Design the socket through which a 79 mm corrugated hose, full of cables, leaves the flat side of an X-ray stand's cover at 45°. The datum is the centre of an 84 mm port in the cover, with x the way the hose leans. The cover's flat ends at a straight line 40 mm from the datum, measured 25° from −x toward −y; beyond it the cover falls away in a round of 34 mm radius. M5 fixing points lie at (−26.2, 56.2), (10, 57), (26.2, −56.2) and (−10, −57) mm. The hose's end enters the mouth by 8 mm; behind it a cable grip, 30 mm long and 79.5 mm across, swells against the bore. A closing ring bored to 87.3 mm goes over the last 10 mm of the mouth. Someone may catch the hose and pull with 200 N. The part is wiped with disinfectant and must be flame-retardant; 300 a year.

Hose end and grip need 38 mm of full bore. At 45° the near side of the socket is much shorter than its axis, so I make it 86 mm long from flange to mouth, which leaves about 46 mm there. The wall is 4 mm, which brings the mouth to 87 mm outside, a close fit in the closing ring.

A pull of 200 N square to the hose, in the plane of its lean, tips the flange about the edge away from the lean. I estimate 130 N on the most loaded screw, 15 mm from the socket's wall. Over 25 mm of the 4 mm flange that is 130 × 15 / (25 × 4² / 6) = 29 MPa, not far below what ABS stands, so this pull has to be tested.

The flange doesn't lie on the bare cover all round. It reaches 73 mm from the port's centre where the flat ends at 40 mm, so its edge would hang more than 20 mm above the round and the bore's rim about 3 mm: disinfectant could run in to the cables, and the edge that the flange tips about would have nothing under it. So a solid filler of V0 ABS, which the program draws as a piece of its own, brings the flat out to the flange's edge. It is 113 mm long, 31 mm wide and 26 mm deep at its outer edge. It begins at the port's edge, 42 mm from the centre, where the round has fallen by less than 0.1 mm. I ask the cover's designer to have it solvent-welded to the round and then milled flush with the flat; no cuff goes on this cover before that. The cuff's own underside stays flat, so it also fits a port with more flat round it.

A slanted socket can't be turned, so it is moulded in V0 ABS. The tool opens along the hose: bore and outside taper by 0.6°, and even the flange's edge leans with them, so no slides are needed. The four 5.5 mm holes stand square to the flange, across that draw, and are drilled afterwards. The filler is milled from plate, with 1 mm to spare on top until it is welded to the cover.

The part in build123d (millimetres):

```python
"""Hose cuff."""

import functools
import math
from collections import namedtuple
from build123d import *

WALL = 3
PITCH = {3: 0.5, 4: 0.7, 5: 0.8, 6: 1, 8: 1.25, 10: 1.5, 12: 1.75, 16: 2, 20: 2.5, 36: 1.5}
CLEARANCE = {3: 3.4, 4: 4.5, 5: 5.5, 6: 6.6, 8: 9, 10: 11, 12: 13.5, 16: 17.5}
COUNTERBORE = {3: 6.5, 4: 8, 5: 10, 6: 11, 8: 15, 10: 18, 12: 20}
COUNTERSUNK_HEAD = {3: (6.72, 2), 5: (11.2, 3)}  # ISO 10642: head, key
HOSE_D = 79
Cuff = namedtuple("Cuff", "bore wall lean length flange screws skew thread more_screws lock")  # lock: bore and thickness of the ring that lies in a corrugation
BIG_CUFF = Cuff(HOSE_D, 4, 45, 86, 66, 62, 25, 5, ((10, 57), (-10, -57)), (71, 3))
CUFF_FLANGE = 4
COVER_ROUND = (40, 34)  # where the cover's flat ends, from the port's centre, and the radius of the round beyond it
CUFF_PORT = 84  # the port in the cover
X, Y, Z = Vector(1, 0, 0), Vector(0, 1, 0), Vector(0, 0, 1)
SIDES = (1, -1)


def polar(radius, angle):
    return radius * math.cos(math.radians(angle)), radius * math.sin(math.radians(angle))


def frame(at, z, x=None):
    z = Vector(z).normalized()
    return Plane(at, x or (X if abs(z.X) < 1e-6 else Y if abs(z.Y) < 1e-6 else z.cross(Z)), z)


def point(place, at):
    return (place * Location(Vector(at))).position


def heading(place, way):
    return point(place, way) - place.position


Bore = namedtuple("Bore", "at into d depth kind")  # kind: through, flat, tap, tap through, ream, ream through


class Screws(namedtuple("Screws", "m length seats into grip sink button", defaults=(0, False))):
    """A set of screws: thread, length, the places under their heads, their way in, the thickness that they clamp and their counterbore."""

    def moved(self, *places):
        return self._replace(seats=[point(p, s) for p in places for s in self.seats], into=[heading(p, w) for p in places for _, w in self.each()])

    def each(self):
        ways = self.into if isinstance(self.into, list) else [self.into] * len(self.seats)
        return [(Vector(s), Vector(w)) for s, w in zip(self.seats, ways)]

    def clear(self, depth=None, start=0):
        sunk = [Bore(s - w * self.sink, w, COUNTERBORE[self.m], self.sink, "flat") for s, w in self.each()] if self.sink else []
        return sunk + [Bore(s + w * (start - self.sink), w, CLEARANCE[self.m], self.sink + (depth or self.grip), "through") for s, w in self.each()]

    def tapped(self, through=0):
        depth = through or math.ceil(self.length - self.grip + 2 * PITCH[self.m])
        return [Bore(s + w * self.grip, w, self.m, depth, "tap through" if through else "tap") for s, w in self.each()]


def cuff_screws(cuff, length):
    spots = [*(polar(s * cuff.screws, 90 + cuff.skew) for s in SIDES), *cuff.more_screws]
    return Screws(cuff.thread, length, [(*at, CUFF_FLANGE) for at in spots], -Z, CUFF_FLANGE + WALL, 0, True)


def countersink(hole):
    return next(head for m, (head, _) in COUNTERSUNK_HEAD.items() if CLEARANCE[m] == hole)


def drilled(holes):
    """Holes as the drills, taps and reamers leave them."""
    for kinds in (("flat",), ("through", "countersunk through", "tap through", "ream through", "tap", "ream")):
        tools = []
        for at, into, d, depth, kind in (h for h in holes if h.kind in kinds):
            outline = [(0, -0.3), (d / 2, -0.3), (d / 2, depth + 0.3 * kind.endswith("through"))]
            if kind.startswith("countersunk"):
                outline[1:2] = [(countersink(d) / 2 + 0.3, -0.3), (d / 2, (countersink(d) - d) / 2)]
            if kind in ("tap", "ream"):
                core, floor = (d - PITCH[d], depth + 2 * PITCH[d]) if kind == "tap" else (d - 0.3, depth + 1)
                outline += [(core / 2, depth), (core / 2, floor), (0, floor + 0.3 * core)]
            else:
                outline += [(0, outline[-1][1])]
            tools.append(turned(outline).moved(frame(at, into).location))
        if tools:
            add(tools, mode=Mode.SUBTRACT)


def chamfered(profile):
    """A (radius, z) outline; a third number breaks that corner."""
    corners = []
    for before, here, after in zip([profile[-1], *profile], profile, [*profile[1:], profile[0]]):
        for other in (before, after) if len(here) > 2 else (None,):
            share = here[2] / math.dist(here[:2], other[:2]) if other else 0
            corners.append(tuple(here[i] + ((other or here)[i] - here[i]) * share for i in (0, 1)))
    return corners


def turned(profile):
    return Solid.revolve(Face(Wire.make_polygon([(r, 0, z) for r, z in chamfered(profile)])), 360, Axis.Z)


def oblong(us, vs, corner=0):
    return rounded([(us[0], vs[0], corner), (us[1], vs[0], corner), (us[1], vs[1], corner), (us[0], vs[1], corner)])


def both(half):
    return -half, half


def rounded(corners):
    """A polygon of (u, v, radius) corners."""
    with BuildSketch(mode=Mode.PRIVATE) as outline:
        turning = sum(a[0] * b[1] - a[1] * b[0] for a, b in zip(corners, [*corners[1:], corners[0]]))
        Polygon(*[c[:2] for c in (corners if turning > 0 else corners[::-1])], align=None)
        for u, v, radius in corners:
            if radius:
                fillet(outline.vertices().sort_by_distance((u, v, 0))[0], radius)
    return outline.sketch


def cuff_core(cuff):
    return turned([(0, -cuff.length), (cuff.bore / 2 + cuff.length / 50, -cuff.length), (cuff.bore / 2, cuff.length), (0, cuff.length)]).moved(Rot(0, cuff.lean, 0))


def flange_half(cuff):
    """Half the flange's length, along the lean."""
    return round((cuff.bore / 2 + cuff.wall) / math.cos(math.radians(cuff.lean))) + 5


def cover_filler(cuff):
    """Brings the cover's flat out under the whole flange; it is welded to the cover's round and milled flush, as drawn here."""
    (flat, radius), way = COVER_ROUND, Vector(*polar(1, 180 + cuff.skew), 0)
    along = way.cross(Z)
    outline = oblong(both(flange_half(cuff)), both(cuff.flange), cuff.bore / 2 + cuff.wall + 4)
    with BuildPart(mode=Mode.PRIVATE) as filler:
        extrude(Pos(0, 0, -radius) * outline, amount=radius, dir=Z)
        split(bisect_by=frame(way * CUFF_PORT / 2, way))
        add(Solid.make_cylinder(radius, 200, frame(way * flat - Z * radius - along * 100, along)), mode=Mode.SUBTRACT)
    return filler.part


@functools.cache
def cuff_moulding(cuff):
    """A slanted socket that grips a hose's end; it is drawn from its mould along the hose."""
    bore, wall, lean, length = cuff[:4]
    outside, shift = bore / 2 + wall, CUFF_FLANGE * math.tan(math.radians(lean))
    with BuildPart(mode=Mode.PRIVATE) as socket:
        add(turned([(0, -length), (outside + length / 50, -length), (outside, length, 1.5), (0, length)]).moved(Rot(0, lean, 0)))
        split(bisect_by=Plane.XY)
        half = flange_half(cuff)
        loft([Pos(k * shift, 0, k * CUFF_FLANGE) * oblong(both(half - k / 2), both(cuff.flange - k / 8), outside + 4 - k / 2).face() for k in (0, 1)])
        add(cuff_core(cuff), mode=Mode.SUBTRACT)
    return socket.part


cuff = BIG_CUFF
filler = cover_filler(cuff)  # a piece of its own, in its place under the flange; it goes to the cover

with BuildPart() as socket:
    add(cuff_moulding(cuff))
    drilled(cuff_screws(cuff, 0).clear(CUFF_FLANGE))

result = socket.part
```
